A heavy arm's turret turns on its base. If the waist overruns, a pin under the turret must push a sliding disc along a bar until a crush tube behind the disc folds.

Heights are measured down from the flat face of the turret's boss.
- The boss has a 60 mm bore, 96 mm long, open at both ends, with a 0.5 mm chamfer at this face. It is 110 mm across.
- The disc is 120 mm in diameter, with its axis level, 114 mm down. Its top edge is therefore 54 mm down.
- Fixed ears on the base reach up to 79 mm below the face. The pin must pass over them.
- Load: 184 kN sideways, from either direction, until the tube has folded. The pin must not break, and may be checked for straightness afterwards.
- The pin hangs downward and must not drop out.
- Indoors, dusty. 100 a year.

The tip has to end between 54 and 79 mm down. At 75 mm it overlaps the disc by 21 mm and clears the ears by 4 mm.

The load acts at the middle of that overlap, 64.5 mm below the boss. At the mouth of the bore the pin is 60 mm thick, so the bending stress is 184,000 × 64.5 / 21,200 = 560 MPa. That calls for quenched and tempered 42CrMo4, which yields at about 650 MPa in this size. If the disc bore only on the very end of the tip, the stress would reach that yield, hence the check for straightness.

The pin is turned from bar and its seat is ground to 60.06 mm, a press fit 80 mm long that also holds the pin's own weight. The tip is 64 mm in diameter; its 2 mm shoulder meets the boss and sets the depth. The corner between seat and shoulder lies just where the pin bends most. If it were sharp, the stress would peak there, and no grinding wheel leaves it so. It therefore has a 0.4 mm radius, which the bore's 0.5 mm chamfer clears.

The part in CadQuery (millimetres):

```python
"""Waist stop pin, drawn tip up: z = 0 is the face of the turret's boss, and z counts the way down from it."""

import cadquery as cq

LEAD_IN = 0.5  # chamfer on bores, spigots and shaft ends

PRESS = 0.03
WAIST_PIN_SEAT = (60, 80)
WAIST_PIN_TIP = (64, 75)
WAIST_PIN_FILLET = 0.4  # in the corner between seat and shoulder; the chamfer of the boss's bore clears it

seat = cq.Workplane("XY").circle(WAIST_PIN_SEAT[0] / 2 + PRESS).extrude(-WAIST_PIN_SEAT[1])
tip = cq.Workplane("XY").circle(WAIST_PIN_TIP[0] / 2).extrude(WAIST_PIN_TIP[1])

pin = seat.union(tip)
pin = pin.faces("<Z or >Z").edges().chamfer(LEAD_IN)

shoulder = WAIST_PIN_TIP[0] / 2 - 1
pin = pin.edges(
    cq.selectors.BoxSelector((-shoulder, -shoulder, -0.1), (shoulder, shoulder, 0.1), boundingbox=True)
).fillet(WAIST_PIN_FILLET)  # the smaller circle at the shoulder

result = pin
```
